Please design the coloured cover on top of a robotic mower's body. The owner takes it off by hand to reach a key and some screws, and puts it back without tools.

Datum: on the lawn under the middle of the front axle, y backward. Styling gives the top surface, an outer rim about 330 × 440 mm and an oval opening about 148 × 326 mm for the control panel's surround. The deck under the cover lies 3.9 mm below the top surface. It ends 8 mm inside the outer rim; from there the body's shoulder runs on about 7.5 mm below the top surface, and lower at the nose, where fingers reach under the rim.

The deck has eight ledges, 2.5 mm thick, at (±28, -132), (±120, -75), (±105, 125) and (±55, 225). Their undersides lie 23 mm below the top surface. Each ledge borders a slot 10.6 × 3.6 mm, on the slot's side toward the cover's outer rim: to the front at y = -132, to the rear at y = 225, and outward along x at the other four. The ledge begins 0.4 mm beyond the point given.

The colour must last for years in full sun and rain. Yearly need: 50,000.

Sun decides the material. ASA keeps its colour outdoors, and injection moulding gives the curved, visible face in one shot. The skin is 2.5 mm thick. A lip runs down 5.3 mm at the outer rim, and another round the oval ends just above the deck, so both edges look solid and stay stiff.

Eight tabs, about 10 mm wide and 2.2 mm thick, reach down into the deck's slots. Each has a groove 0.8 mm deep that takes the ledge. The groove's lower flank slopes at 45°, so a firm pull frees the cover without a tool.

To pass its ledge a tab bends by 0.7 mm over about 20 mm. With a root of 2.6 mm the strain is 1.5 × 2.6 × 0.7 / 20² = 0.7%, which ASA can take repeatedly. All grooves face the outer rim of the cover, so slides can form them from outside.

The model, in build123d:

```python
"""Top cover."""

import math
from build123d import *

TOP_Y0, TOP_DY, TOP_DX = -180, 45, 40
TOP = [
    (149, 147, 141, 129, 113, 107),
    (164, 163, 158, 147, 138, 136),
    (183, 181, 177, 183, 195, 170),
    (199, 196, 191, 206, 226, 191),
    (210, 207, 200, 213, 235, 200),
    (216, 213, 207, 211, 227, 194),
    (220, 218, 212, 203, 188, 174),
    (222, 220, 217, 210, 173, 158),
    (223, 222, 219, 209, 171, 150),
    (224, 223, 220, 207, 177, 147),
    (224, 222, 216, 203, 179, 147),
    (215, 213, 206, 193, 174, 148),
]
TOP_LINES = [
    ((0, -59), (0, -91), (0, -168)),
    ((13, -58), (17, -89), (33, -165)),
    ((24, -54), (33, -83), (63, -155)),
    ((34, -48), (47, -74), (90, -140)),
    ((43, -39), (58, -62), (117, -122)),
    ((50, -26), (65, -47), (141, -99)),
    ((55, -9), (69, -29), (157, -68)),
    ((58, 11), (71, -7), (163, -31)),
    ((59, 33), (73, 19), (165, 8)),
    ((59, 57), (74, 49), (163, 46)),
    ((58, 84), (74, 82), (149, 82)),
    ((57, 113), (73, 115), (135, 121)),
    ((56, 142), (70, 147), (127, 162)),
    ((54, 169), (65, 176), (116, 199)),
    ((48, 192), (56, 200), (98, 230)),
    ((37, 210), (42, 219), (72, 254)),
    ((20, 222), (23, 231), (38, 269)),
    ((0, 226), (0, 235), (0, 274)),
]
WINDOW, OVAL, RIM = zip(*TOP_LINES)
LAST = len(TOP_LINES) - 1
SHELL = 3.5
SKIN = 2.5
SHOULDER_DROP = 7.5
DECK_DROP = SHOULDER_DROP - SHELL - 0.1
COVER_BEVEL = 5.5
COVER_LIP = 5.3
HOOKS = [(28, -132, 180), (120, -75, -90), (105, 125, -90), (55, 225, 0)]  # x, y and the turn that faces each catch to the outer rim
HOOK_W, HOOK_T, HOOK_DROP, HOOK_BARB = 10, 2.2, 23, 0.8
MOUNT_D = 21
RING_PLUG = 5
RING_COLLAR = 3
PIN_D = 8.5
PIN_PLAY = 1.1


def prism(sketch, z0, z1, draft=1.0):
    """The sketch at z0, narrowing by its draft toward z1."""
    solid = extrude(sketch, amount=abs(z1 - z0), dir=(0, 0, 1), taper=draft, mode=Mode.PRIVATE)
    return Pos(0, 0, z0) * (solid if z1 > z0 else solid.mirror(Plane.XY))


def oblong(w, h, r=0.0, at=(0, 0), turn=0.0):
    with BuildSketch() as shape:
        with Locations(at):
            RectangleRounded(w, h, r, rotation=turn) if r else Rectangle(w, h, rotation=turn)
    return shape.sketch


def turned(*points, mode=Mode.ADD):
    """Revolves the outline (r, z) about Z."""
    with BuildSketch(Plane.XZ) as section:
        Polygon(*points, align=None)
    revolve(section.sketch, Axis.Z, mode=mode)


def blend(values, t):
    """Cubic B-spline through a list of control values; t = 0 lies at the second of them."""
    i = min(max(math.floor(t), 0), len(values) - 4)
    t -= i
    a, b, c, d = values[i:i + 4]
    return (a * (1 - t) ** 3 + b * (3 * t**3 - 6 * t * t + 4) + c * (-3 * t**3 + 3 * t * t + 3 * t + 1) + d * t**3) / 6


def top(x, y):
    """Height of the top surface."""
    rows = [blend([r[1], *r, 2 * r[-1] - r[-2]], abs(x) / TOP_DX) for r in TOP]
    return blend([2 * rows[0] - rows[1], *rows, 2 * rows[-1] - rows[-2]], (y - TOP_Y0) / TOP_DY)


def along(line, u):
    """The point of a line at station u; the line runs on smoothly into its mirror image."""
    points = [Vector(p) for p in line]
    first, last = (Vector(-p.X, p.Y, p.Z) for p in (points[1], points[-2]))
    return blend([first, *points, last], u)


def outward(line, u):
    way = along(line, u + 0.01) - along(line, u - 0.01)
    return Vector(0 if u in (0, LAST) else way.Y, -way.X).normalized()


def on_top(p, drop=0.0):
    return Vector(p.X, p.Y, top(p.X, p.Y) - drop)


def edge_point(line, u, out=0.0, drop=0.0):
    return on_top(along(line, u) + outward(line, u) * out, drop)


def stations(each=3):
    return [k / each for k in range(LAST * each + 1)]


def across_top(a, b, drop, steps=8):
    """A curve on the top surface, lowered by drop, from above a to above b."""
    return Edge.make_spline([on_top(a + (b - a) * (k / steps), drop) for k in range(steps + 1)], parameters=list(range(steps + 1)))


def chain(*items):
    """A closed wire of curves and points; straight lines bridge what lies between them."""
    ends = [(i @ 0, i @ 1) if isinstance(i, Edge) else (i, i) for i in items]
    edges = []
    for item, (_, end), (start, _) in zip(items, ends, ends[1:] + ends[:1]):
        edges += [item] if isinstance(item, Edge) else []
        edges += [Edge.make_line(end, start)] if (start - end).length > 1e-4 else []
    return Wire(edges)


def under_top(drop, half_width, y0, y1, floor=100):
    """All that lies under the top surface, lowered by drop."""
    sections = []
    for k in range(25):
        left, right = (Vector(x, y0 + (y1 - y0) * k / 24, floor) for x in (-half_width, half_width))
        sections.append(chain(across_top(left, right, drop, 2 * round(half_width / 10)), right, left))
    return Solid.make_loft(sections)


def catch_z(x, y):
    """Underside of the ledge that a hook of the top cover catches."""
    return round(top(x, y)) - HOOK_DROP


def cover_section(u):
    def ring(line, out, drop):
        return edge_point(line, u, out, drop)

    face = across_top(ring(OVAL, 0.8, 0), ring(RIM, -COVER_BEVEL, 0), 0, 10)
    bevel = Edge.make_bezier(face @ 1, ring(RIM, -0.6, 2.2), ring(RIM, -0.04, 3))
    return chain(
        ring(OVAL, 0, DECK_DROP - 0.15), ring(OVAL, 0.05, 0.8), face, bevel, ring(RIM, 0, COVER_LIP), ring(RIM, -2.2, COVER_LIP), ring(RIM, -2.4, 4),
        across_top(ring(RIM, -COVER_BEVEL - 0.5, 0), ring(OVAL, 2.2, 0), SKIN, 10), ring(OVAL, 2, DECK_DROP - 0.15))


def make_suspension_ring():
    """A rubber ring of the body's suspension, which is another part; the cover does not use it."""
    bore, plug = PIN_D / 2 + PIN_PLAY, MOUNT_D / 2 + 0.1
    with BuildPart() as ring:
        turned((bore, -RING_PLUG), (plug - 0.6, -RING_PLUG), (plug, 1 - RING_PLUG), (plug, 0), (plug + 2.4, 0), (plug + 2.4, RING_COLLAR - 0.5),
               (plug + 1.9, RING_COLLAR), (bore, RING_COLLAR))
    return ring.part


ring = make_suspension_ring()

with BuildPart() as cover:
    add(Solid.make_loft([cover_section(u) for u in stations()]))
    for x, y, turn in HOOKS:  # springy tabs with a groove for the deck's ledge; its 45 degree flank lets go at about 10 N
        root, z, face, back = top(x, y) + 5, catch_z(x, y), HOOK_T / 2, -HOOK_T / 2
        outline = [(back - 0.3, root), (back, z), (back + 0.1, z - 5), (back + 0.9, z - 5), (face, z - 1.5), (face, z - HOOK_BARB),
                   (face - HOOK_BARB, z), (face - HOOK_BARB, z + SKIN + 0.2), (face, z + SKIN + 0.2), (face + 0.3, root)]
        with BuildSketch(Plane.YZ, mode=Mode.PRIVATE) as tab:
            Polygon(*outline, align=None)
        blade = extrude(tab.sketch, amount=HOOK_W, both=True, mode=Mode.PRIVATE) & prism(oblong(HOOK_W + 0.4, 8), root, z - 6, 0.7)
        add(Location((x, y), turn) * blade & under_top(SKIN / 2, 140, y - 24, y + 24))
    mirror(about=Plane.YZ)

result = cover.part
```
